Three small anchors between a drone's two hub plates hold its thin plastic cover, which is unscrewed often for service. The plates are 10 mm apart. Measured from the hub's axis and the middle of that gap, an M2.5 screw comes down through the upper plate at radius 64 mm. The cover's inner face stands at radius 75.3 mm, leans inward 3 degrees going up, and is held by an M3 screw square to it, 1 mm above the middle. At two of the anchors the nearest neighbour is a rubber grommet in the lower plate, centred at radius 50 mm and 10 degrees round from the M2.5 screw; its lip is 23 mm across and stands 2 mm up into the gap. At one of them there is also a 4 mm bush, centred 9.8 mm to the other side of the M2.5 screw. Loads are light knocks and vibration; 900 are needed a year.

The block is a short piece of acetal bar, 8 mm wide and 10 mm high. It fills the gap between the plates, so they keep it from tipping when someone pulls at the cover. The 8 mm width leaves 3.8 mm to the neighbouring bush. The inner end lies 60 mm from the hub's axis, where its corner clears the grommet's lip by only 0.2 mm. The block must not grow inward, and whoever lowers the upper plate should see that the soft lip is not caught under it.

Acetal is light, and it takes threads that are used by hand with a light cover. The bar is sawn, and the outer end is cut at 3 degrees so that the cover lies flat on it and is not bent by its screw.

The block is about 15.3 mm long. The M2.5 thread goes right through, 4 mm from the inner end. The M3 thread runs 7.6 mm in from the sloped end, and its pilot stops about 1.4 mm short of the other hole, so the screws cannot meet.

The model, in CadQuery:

```python
"""Dome block; the dome is the cover. x = 0 is the block's inner end, 60 mm from the hub's axis, and z = 0 the middle of the gap."""

from math import cos, radians, sin, tan
import cadquery as cq

ARM_Z = 200
ARM = 10
DOME_Z = 196
DOME_D = 153
DOME_T = 0.9
DOME_DRAFT = 3
DOME_SCREW_Z = 5
BLOCK_START, BLOCK_W, BLOCK_SCREW_R, BLOCK_THREAD = 60, 8, 64, 8.6
SKIRT_R = DOME_D / 2 - DOME_SCREW_Z * tan(radians(DOME_DRAFT))

BLOCK_L = SKIRT_R + (DOME_Z + DOME_SCREW_Z - ARM_Z) * tan(radians(DOME_DRAFT)) - DOME_T - 0.1 - BLOCK_START
# On the skirt's outer face at a screw, z pointing outward.
BLOCK_SCREW = cq.Plane(
    origin=(SKIRT_R - BLOCK_START, 0, DOME_Z + DOME_SCREW_Z - ARM_Z),
    xDir=(0, 1, 0),
    normal=(cos(radians(DOME_DRAFT)), 0, sin(radians(DOME_DRAFT))),
)

lean = ARM / 2 * tan(radians(DOME_DRAFT))
block = (
    cq.Workplane("XZ")
    .polyline([(0, -ARM / 2), (BLOCK_L + lean, -ARM / 2), (BLOCK_L - lean, ARM / 2), (0, ARM / 2)])
    .close()
    .extrude(BLOCK_W / 2, both=True)
    .cut(cq.Workplane("XY").center(BLOCK_SCREW_R - BLOCK_START, 0).circle(1.25).extrude(ARM, both=True))
    .cut(cq.Workplane(BLOCK_SCREW).circle(1.5).extrude(-BLOCK_THREAD))
    .cut(cq.Workplane(BLOCK_SCREW).circle(1.25).extrude(-(BLOCK_THREAD + 1)))
)

result = block
```
